An air cylinder's piston needs a sliding ring that keeps its aluminium off the hard-anodised bore. The bore is 20 mm. The ring sits in a closed groove with a 17.9 mm root, 2.7 mm wide, between lands of 19.7 mm, and it has to be fitted over one of those lands.

It carries about 6 N sideways, at up to 0.5 m/s over a 25 mm stroke, with a film of lithium grease. Sideways play in the bore should stay below 0.1 mm on the diameter, because it shows up magnified at the tool. The ring does not seal; air must pass it freely. It works from 5 to 40 °C and is changed together with the seals, by hand. We build 600 cylinders a year with one ring each.

Acetal slides well on anodised aluminium with little grease, and it is easily turned. At this number a ring turned from rod, parted off and slit needs no mould.

The outside is 19.92 mm, which leaves 0.08 mm of play in the bore and stands 0.11 mm proud of the lands. The inside matches the 17.9 mm root, so the ring does not float in its groove. A width of 2.5 mm leaves 0.2 mm endways. The load is light: 6 / (19.92 × 2.5) = 0.1 MPa.

A 1 mm slit does three jobs. The ring can be opened by 1.8 mm to pass over the land. Air passes through the gap. And the plastic can grow: 20 K above room temperature takes about half the play, and if the ring ever touches all round, the slit closes and it does not jam.

CAD program (build123d, mm):

```python
"""Wear ring."""

from build123d import *

BORE = 20
WEAR_D, WEAR_ROOT, WEAR_WIDTH, WEAR_SLIT = BORE - 0.08, 17.9, 2.5, 1

with BuildPart() as ring:
    with BuildSketch():
        Circle(WEAR_D / 2)
        Circle(WEAR_ROOT / 2, mode=Mode.SUBTRACT)
        Rectangle(BORE, WEAR_SLIT, align=(Align.MAX, Align.CENTER), mode=Mode.SUBTRACT)
    extrude(amount=WEAR_WIDTH / 2, both=True)

result = ring.part
```
